- Floor inside a robot's hollow base, on which a loop of cables lies and shifts as the robot turns. Datum: the robot's vertical axis and the concrete floor.
- The base is open below, about 800 mm square inside. Four lugs with M6 threads, one in each corner, end 11 mm above the concrete, on a 752 mm circle.
- Cables rise through a 90 mm tube on the axis, and water can drip down it.
- Two cable clips behind a hatch in one side of the base, each held through its 2 mm foot by one M6x12 screw from above, 35 mm either side of the hatch's middle and 346 mm from the axis. Only their top side can be reached later.
- Load: at most 14 kg of cable.
- One per robot, 1,000 a year.

With 11 mm between lugs and concrete there is room for a flat sheet and its screw heads, but not for folds or ribs. A 2 mm disc leaves 9 mm below it; an M6 head takes 6 of those and clears the concrete by 3.

At 780 mm across, the disc reaches past the lugs' circle and still passes through the 800 mm opening. The cables weigh little and are spread out, so four screws near the rim are enough.

It is laser-cut from DC01 and zinc-plated, with no forming at all. Three 12 mm holes round the axis lie under the cable tube and drain what drips down it. Two 8.7 mm holes take clinch nuts for the clips, because nobody can hold a nut under the pan once the robot is anchored.

M6x12 screws are too long for the clips: they end 1 mm above the concrete, and under the full load the pan sags about 2 mm there, so they would touch. The clips' designer is therefore asked for M6x10. Foot, pan and nut take 8 mm of these, so they still fill the nuts' threads; they end 3 mm above the concrete, and about 1 mm above it under the full load. The pan's holes and nuts suit them as they are.

The model, in build123d:

```python
"""Cable pan. The origin lies on the robot's axis, at the pan's underside, 9 mm above the concrete; z points up and y toward the hatch."""

import math
from build123d import *

def polar(radius, angle):
    return radius * math.cos(math.radians(angle)), radius * math.sin(math.radians(angle))


def ring(circle, count, start=0.5):
    """Points on a bolt circle; start is in steps."""
    return [polar(circle / 2, 360 * (k + start) / count) for k in range(count)]


def grid(xs, ys):
    return [(x, y) for x in xs for y in ys]


CLEAR = {3: 3.4, 4: 4.5, 5: 5.5, 6: 6.6, 8: 9, 10: 11, 12: 13.5, 16: 17.5}
PAN_D = 780
PAN_SCREWS = ring(752, 4)
LOOP_CLIP, LOOP_CLIP_X, LOOP_CLIP_Y = (44, 3, 17, 36), (-35, 35), 310  # two clips behind the hatch: bore, wall, width, and from the bore to the screw
LOOP_CLIP_SCREWS = grid(LOOP_CLIP_X, [LOOP_CLIP_Y + LOOP_CLIP[3]])  # for M6x10; M6x12 would touch the concrete
PAN_HOLES = [*[(CLEAR[6], p) for p in PAN_SCREWS], *[(8.7, p) for p in LOOP_CLIP_SCREWS], *[(12, p) for p in ring(60, 3)]]  # screws, clinch nuts, and drains under the cable tube
SHEET_T = 2

with BuildPart() as pan:
    with BuildSketch():
        Circle(PAN_D / 2)
        for d, at in PAN_HOLES:
            with Locations(at):
                Circle(d / 2, mode=Mode.SUBTRACT)
    extrude(amount=SHEET_T)

result = pan.part
```
